Folded drone arms ride in open hooks on the way to the field. I need the soft part between hook and arm. It must let the arm in by hand, keep it there on rough tracks and not scratch carbon fibre.

The hook's seat is a half round of 26.5 mm radius, and its centre is the datum. It opens sideways. Its cheeks run straight for 6 mm past the centre, then flare by 2 mm up to 13 mm. The hook is 12 mm thick.

The arm is a 45 mm tube that crosses the hook's plane at 16.5° off square, so its cut there is 46.9 mm high and 45 wide. It comes in turned 6° from the mouth's middle line. The arm weighs about 2.8 kg. Sun and crop chemicals reach the part. Four hooks a craft make 1,200 a year.

The arm has to snap in, so the part needs lips that give. EPDM stands sun and water-based chemicals. A bent 3 mm strip would have no lips, so it is pressed in a mould and glued into the hook. Its outline is the same through the whole width, so a water jet can also cut it from 8 mm sheet.

Three millimetres of rubber leave a round seat of 47 mm, which matches the tube's 46.9 mm height. The lips start 9 mm past the centre and leave a throat of 2 × √(23.5² − 9²) = 43.4 mm. The tube must push them apart by 3.5 mm in all, and they close behind it. The mouth is turned by 6° to the arm's path, so both lips give alike.

The part is 8 mm wide. The slanting tube shifts by 1.2 mm between its middle and each face, and nips the rubber there. At the hook's full 12 mm it would be 1.8 mm.

The part in FreeCAD (millimetres):

```python
"""Clip liner."""

import math
import FreeCAD as App
import Part
from FreeCAD import Vector

CLIP_MOUTH = 26.5
LINER_T = 3
CLIP_LEAD_IN = (6, 13, 2)                       # from, to and flare of the jaws' ends
CLIP_LINER_W, CLIP_LINER_LIP, CLIP_LINER_TURN = 8, 9, 6  # width; how far the throat lies past the tube's middle; the mouth's turn to the arm's path, in degrees

JAW_FROM, JAW_END, JAW_FLARE = CLIP_LEAD_IN


def make_clip_liner():
    """Rubber whose two lips close behind the tube to a throat of 43.4"""
    seat, end = CLIP_MOUTH - LINER_T, JAW_END - 1
    throat, flare = math.sqrt(seat ** 2 - CLIP_LINER_LIP ** 2), CLIP_MOUTH + JAW_FLARE * (end - JAW_FROM) / (JAW_END - JAW_FROM)
    z = -CLIP_LINER_W / 2
    turn = App.Rotation(Vector(0, 0, 1), CLIP_LINER_TURN)

    def lip(side):
        """The lip's edge at the throat, and where its slope meets the jaw's end."""
        inner = turn.multVec(Vector(CLIP_LINER_LIP, side * throat, z))
        slope = turn.multVec(Vector(8, side * 3, 0))
        return inner, inner + slope * ((end - inner.x) / slope.x)

    low_inner, low_outer = lip(-1)
    high_inner, high_outer = lip(1)

    back_low, back_high = Vector(0, -CLIP_MOUTH, z), Vector(0, CLIP_MOUTH, z)
    outside = Part.Arc(back_low, Vector(-CLIP_MOUTH, 0, z), back_high).toShape()
    inside = Part.Arc(high_inner, Vector(-seat, 0, z), low_inner).toShape()
    low_jaw = Part.makePolygon([low_inner, low_outer, Vector(end, -flare, z), Vector(JAW_FROM, -CLIP_MOUTH, z), back_low])
    high_jaw = Part.makePolygon([back_high, Vector(JAW_FROM, CLIP_MOUTH, z), Vector(end, flare, z), high_outer, high_inner])

    profile = Part.Wire(low_jaw.Edges + [outside] + high_jaw.Edges + [inside])
    return Part.Face(profile).extrude(Vector(0, 0, CLIP_LINER_W))


result = make_clip_liner()
Part.show(result)
```
